- Joins the left end of a welded lower beam to a machine's 40 mm side plate.
- Datum: the rear face of the beam's web (y = 0, positive to the rear) and the underside of the box behind it (z = 0).
- Web: its shoulder ends at z 365. Box plates: out to y 150, top face at z 275.
- Side plate: M16 x 45 screws with 23 mm of grip at (132, 28), (132, 190) and (132, 330); 20 mm dowels at (55, 200) and (55, 320), reaching 25 mm into the beam. Three more screws enter the web.
- A bush of 90 mm diameter must pass through at (60, 81.6) on its way to a rib; an 80 mm shaft follows.
- Load: 86 kN upright shear in the joint.
- 60 a year.

The joint must carry 86 kN without creeping, so the dowels have to be able to take it alone: 86 000 N over two 20 mm dowels is about 137 MPa in shear.

The flange is S355, 160 x 365 x 30 mm when finished, flame cut from 35 mm plate and welded to the web and box. Its outer face is milled together with the web's end after stress relief, so both meet the side plate in one plane. The holes are finished in the same state.

Thirty millimetres gives the M16 screws 22 mm of thread and leaves 5 mm behind the blind dowel holes. The plate stands 10 mm behind the box for its fillet, and rises to the web's shoulder, which spreads screws and dowels over the height.

The 94 mm opening clears the bush by 2 mm all round.

CAD program (CadQuery, mm):

```python
"""Left lower beam flange.

The brief's datum lies at y = 150, z = 450. The face toward the side plate is x = -15.
"""

from math import sqrt
import cadquery as cq

WEB_REAR = 150
WEB_SHOULDER = 815
BOX_FOOT = 450
FLANGE_T, FLANGE_REAR = 30, 310
BEAM_SCREWS = [(130, 420), (130, 640), (130, 780), (282, 478), (282, 640), (282, 780)]
DOWEL_D = 20
BEAM_DOWELS, BEAM_DOWEL_HALF = [(205, 770), (205, 650)], 25
CLAMP_MOTOR = (340, 348)
MODULE = 5
PINION_TEETH = 18
GEAR_TEETH = 72
CRANK_Y = 210
CRANK = (CRANK_Y, CLAMP_MOTOR[1] + sqrt((MODULE * (PINION_TEETH + GEAR_TEETH) / 2) ** 2 - (CLAMP_MOTOR[0] - CRANK_Y) ** 2))
INNER_BUSH_D = 90


def make_left_lower_beam_flange():
    return (
        cq.Workplane("YZ", origin=(-FLANGE_T / 2, 0, 0))
        .moveTo((WEB_REAR + FLANGE_REAR) / 2, (BOX_FOOT + WEB_SHOULDER) / 2)
        .rect(FLANGE_REAR - WEB_REAR, WEB_SHOULDER - BOX_FOOT)
        .extrude(FLANGE_T)
        .pushPoints([CRANK])
        .circle((INNER_BUSH_D + 4) / 2)
        .cutBlind(FLANGE_T)
        .pushPoints([(y, z) for y, z in BEAM_SCREWS if y > WEB_REAR])
        .circle(16 / 2)
        .cutBlind(FLANGE_T)
        .pushPoints(BEAM_DOWELS)
        .circle(DOWEL_D / 2)
        .cutBlind(BEAM_DOWEL_HALF)
    )


result = make_left_lower_beam_flange()
```
